The landing skids of a 44 kg spraying drone are bare carbon tubes, 20 mm outside. They need something soft at both ends of each, to spare the tube and the floor.

From a tube's end, 130 mm is free before a fitting 26 mm in diameter, which shares the tube's axis. That fitting shouldn't touch level ground. A plug with a 20 mm head closes the tube's end and must stay removable. The drone's weight acts about midway between its rotors, 253 mm behind the middle of the front free lengths and 193 mm ahead of the middle of the rear ones. Standing still, each rear end so carries 44 × 9.81 × 253 / 446 / 2 = 122 N, and each front end 93 N; landings add more. The ground is soil, stubble or concrete, often wet with spray, and the skid may scrape along it. There are four ends on each drone, so 6,000 a year. People should be able to replace a worn one in the field without tools.

A plain sleeve of closed-cell foam cushions the tube and takes up no water. It is moulded round a mandrel, which gives a closed skin and an exact bore.

The bore is 19 mm, 1 mm less than the tube. The stretch holds the sleeve without glue, and a user can push it on or pull it off by hand.

At 30 mm outside, the sleeve stands 2 mm proud of the 26 mm fitting. How much of that remains under the rear ends' 122 N has to be tried on a hard floor. The wall is 5.5 mm. I use all 130 mm of free tube, to spread the load over the longest line. Both outer edges are rounded, by 2 and 3 mm, so they catch less as the skid scrapes along.

CAD program (CadQuery, mm):

```python
"""Foot sleeve."""

import cadquery as cq

FOOT_D = 30
FOOT_BORE = 19
FOOT_L = 130


def make_foot_sleeve():
    return (
        cq.Workplane("XY")
        .circle(FOOT_D / 2)
        .extrude(FOOT_L)
        .faces("<Z").edges().fillet(2)
        .faces(">Z").edges().fillet(3)
        .faces(">Z").workplane(origin=(0, 0, FOOT_L))
        .hole(FOOT_BORE)
    )


result = make_foot_sleeve()
```
